For 300 drawers a year we need the back of the box. The sides' inner faces are 810 mm apart. Each has an upright dado, 5 mm deep and 6.2 wide, whose rear edge is 10 mm from the side's end. Taking the sides' lower edge as zero, their top is at 203 mm and the upper surface of the drawer's 6 mm bottom is at 16 mm.

That bottom slides in from the rear after the box is glued, so it has to pass underneath, and its rear edge is then held up by this piece with 3 x 20 screws. The contents weigh 15 kg. Inside, the space should end 410 mm behind the drawer front, which is 15 mm ahead of the dadoes' rear edge. Damp and dry seasons apply, and the sides are solid wood with level grain.

Solid sides with level grain grow in height, so the back is pine with its grain level too, and all of them move together. It is 15 mm thick and 187 mm high, from the bottom's upper surface to the top of the sides. The bottom can then slide in beneath it.

Each end has a tongue 6 mm thick and 4.8 long, flush with the rear face. It leaves 0.2 mm for glue in both directions, and the shoulders close on the sides and set the box's width at 810 mm.

Four pilots in the lower edge, at 100 and 300 mm either side of the middle, take the bottom's screws. They are 2.1 mm wide and 14.5 deep. With them the bottom's rear edge hangs at 200 mm intervals instead of spanning the whole box.

The part in FreeCAD (millimetres):

```python
"""Upper drawer back. z runs up from its own lower edge, which lies 16 mm above the sides' lower edge."""

import FreeCAD as App
import Part
from FreeCAD import Vector

CASE_TOP = 760
FIT = 0.2
PLY = 6
SMALL, LARGE = (3, 20), (4, 45)  # countersunk wood screws
PAN_SHORT, PAN_LONG = (3.9, 13), (3.9, 25)  # pan-head screws of the slides
PILOT = {SMALL: 2.1, LARGE: 2.8, PAN_SHORT: 2.8, PAN_LONG: 2.8}
PILOT_OVER = 0.5
HEAD_GAP = 3
RAIL_T, TOP_RAIL_T = 20, 25
RAIL_Z = {"top": CASE_TOP - TOP_RAIL_T, "middle": 504, "bottom": 302}
ABOVE, BELOW = {"upper": "top", "lower": "middle"}, {"upper": "middle", "lower": "bottom"}
DRAWER_LIFT = 5  # a drawer hangs on its slides, clear of the rail below
DRAWER_TOP = {d: RAIL_Z[ABOVE[d]] - HEAD_GAP for d in ABOVE}
DRAWER_Z = {d: RAIL_Z[BELOW[d]] + RAIL_T + DRAWER_LIFT for d in ABOVE}
DRAWER_H = {d: DRAWER_TOP[d] - DRAWER_Z[d] for d in ABOVE}
INSIDE_W = 810
WALL = 15
TONGUE = 6
DADO_DEPTH = 5
BOTTOM_Z = 13
BOTTOM_SCREW_X = (-300, -100, 100, 300)
BOX_BACK_Z = BOTTOM_Z + PLY / 2


def pilot_depth(screw, through):
    return screw[1] - through + PILOT_OVER


drawer = "upper"

height = DRAWER_H[drawer] - BOX_BACK_Z
wall = Part.makeBox(INSIDE_W, WALL, height, Vector(-INSIDE_W / 2, -WALL, 0))
tongue_w = INSIDE_W + 2 * (DADO_DEPTH - FIT)
tongue = Part.makeBox(tongue_w, TONGUE, height, Vector(-tongue_w / 2, -TONGUE, 0))
pilot_holes = [
    Part.makeCylinder(PILOT[SMALL] / 2, pilot_depth(SMALL, PLY), Vector(x, -WALL / 2, 0))
    for x in BOTTOM_SCREW_X
]
back = wall.fuse(tongue).cut(pilot_holes).removeSplitter()

result = back
Part.show(result)
```
